A small motorised camera stand needs a foot that rests on a desk or is screwed down, and that holds the pan servo's horn still while everything above turns. Heights are from the desk, radii from the vertical pan axis. The horn is a 1.5 mm thick cross with its lower face at 6.4 mm; its arms are 4.2 mm wide and reach 9.8 mm along one line and 8.4 mm along the other, round a 7.2 mm hub, with a 2.2 mm hole in each arm at 6.6 mm radius for a 2 × 6 mm tapping screw. Its centre screw, with a 3.4 mm head, goes in from below. A turning drum, 25 mm inside and 29 mm outside, ends at 4.6 mm; the foot must limit its sideways movement and carry its rim when a knock leans it over. That knock pulls the horn up with 60 N, and the servo twists it with 0.15 N m. Indoor use, 50 a year.

The foot has to grip a horn and catch a drum, so both features rise from one plate. It is printed in PLA on its underside, and nothing needs support.

- The plate is 50 × 32 × 4 mm, wider than the 29 mm drum, with 0.6 mm under the drum's rim and a little more where the long edges are rounded. Four recessed 2.5 mm holes fix it down.
- A 24 mm ring stands inside the drum with 0.5 mm a side. It rises to 7.9 mm and so overlaps the drum by 3.3 mm.
- The horn lies in a pocket of its own shape, 0.2 mm larger all round, between 1.2 mm ribs. The screws take the servo's twist. At 6.6 mm radius 0.15 N m is 23 N, or 6 N a screw, which is little for them: drawn tight, they hold the horn still by friction, which at a coefficient of 0.2 asks 30 N of clamp from each. PLA creeps, and should the clamp slacken, the horn can turn 0.9 degrees before the screws, with 0.1 mm a side in its holes, stop it; the pocket's walls would only do so after 1.2. The screws are then tightened again.
- Four pilots, drilled to 1.6 mm, take the 60 N pull. The screws reach 4.5 mm into the print. The pilots are 5.1 mm deep and leave 1.3 mm of floor.
- A 5 mm hole passes the centre screw's head and a screwdriver.

The model, in build123d:

```python
"""Base."""

from build123d import *

RUN = 0.5  # a side, where the drum turns round the base's ring
PUSH = 0.2  # a side, where a piece is pushed or glued into a print
LEAD_IN, MOUTH = 0.4, 0.3  # chamfers on spigots and bores, and on thin-walled pockets
SERVO_UP = 6.8
EAR_T = 2.5
COLLAR_H = 4
SPLINE_H = 3
COLLAR_TOP = SERVO_UP + COLLAR_H
SPLINE_TOP = COLLAR_TOP + SPLINE_H
HUB_D = 7.2
HUB_WEB = 0.6
HUB_RECESS = 0.9
HORN_T = 1.5
HORN_HOLE_FIRST = 4.6
HORN_HOLE_PITCH = 2
CROSS_REACH, CROSS_W, CROSS_SHORT = 9.8, 4.2, 8.4  # the long arms are trimmed
CROSS_SCREW_R = HORN_HOLE_FIRST + HORN_HOLE_PITCH  # each arm's second hole is drilled out for a screw
HORN_SEAT = SPLINE_TOP + HUB_WEB  # under the centre screw's head
HORN_FACE = HORN_SEAT + HUB_RECESS
SCREW_PILOT = 1.6
BASE_SCREW_L = 6
TIP_ROOM = 0.6  # under a screw's tip in a blind pilot
BASE_L, BASE_W, BASE_T, BASE_R, BASE_EDGE_R = 50, 32, 4, 6, 3.6
FIX_PITCH, FIX_HOLE, FIX_RECESS_D, FIX_RECESS = (38, 24), 2.5, 4.2, 1.6
RING_WALL, RIB_T = 1.2, 1.2
ACCESS_D = 5  # for the pan horn's centre screw
CROSS_SCREWS = [(CROSS_SCREW_R * x, CROSS_SCREW_R * y) for x, y in ((1, 0), (0, 1), (-1, 0), (0, -1))]
BASE_PILOT_DEPTH = BASE_SCREW_L - HORN_T + TIP_ROOM
DRUM_D = 29
DRUM_WALL = 2
DECK_Z = 19.2
DRUM_BORE = DRUM_D - 2 * DRUM_WALL
RING_D = DRUM_BORE - 2 * RUN
EAR_Z = DECK_Z + EAR_T
HORN_FLOOR = EAR_Z - HORN_FACE


def cross_horn_outline(grow=0):
    with BuildSketch() as outline:
        Circle(HUB_D / 2 + grow)
        Rectangle(2 * (CROSS_REACH + grow), CROSS_W + 2 * grow)
        SlotOverall(2 * (CROSS_SHORT + grow), CROSS_W + 2 * grow, rotation=90)
    return outline.sketch


ring_h = HORN_FLOOR + HORN_T - BASE_T
with BuildPart() as base:
    with BuildSketch():
        RectangleRounded(BASE_L, BASE_W, BASE_R)
    extrude(amount=BASE_T)
    fillet(base.edges().group_by(Axis.Z)[-1], BASE_EDGE_R)
    with Locations((0, 0, BASE_T)), GridLocations(*FIX_PITCH, 2, 2):
        CounterBoreHole(FIX_HOLE / 2, FIX_RECESS_D / 2, FIX_RECESS)
    # Ring that catches the drum at a knock, and ribs round the horn
    with BuildSketch(Plane.XY.offset(BASE_T)):
        Circle(RING_D / 2)
    extrude(amount=ring_h)
    chamfer(base.edges().group_by(Axis.Z)[-1], LEAD_IN)
    with BuildSketch(Plane.XY.offset(BASE_T)):
        Circle(RING_D / 2 - RING_WALL)
        for turn in (0, 90):
            Rectangle(RING_D, CROSS_W + 2 * (PUSH + RIB_T), rotation=turn, mode=Mode.SUBTRACT)
        Circle(HUB_D / 2 + PUSH + RIB_T, mode=Mode.SUBTRACT)
    extrude(amount=ring_h, mode=Mode.SUBTRACT)
    with BuildSketch(Plane.XY.offset(HORN_FLOOR)):
        add(cross_horn_outline(PUSH))
    extrude(amount=HORN_T, mode=Mode.SUBTRACT)
    chamfer(base.faces().sort_by(Axis.Z)[-1].inner_wires().sort_by(SortBy.LENGTH)[-1].edges(), MOUTH)
    # Pilots for the four screws that hold the horn down
    with Locations((0, 0, HORN_FLOOR)), Locations(*CROSS_SCREWS):
        Hole(SCREW_PILOT / 2, BASE_PILOT_DEPTH)
    with Locations(Plane.XY.rotated((180, 0, 0))):
        CounterSinkHole(ACCESS_D / 2, ACCESS_D / 2 + LEAD_IN, counter_sink_angle=90)

result = base.part
```
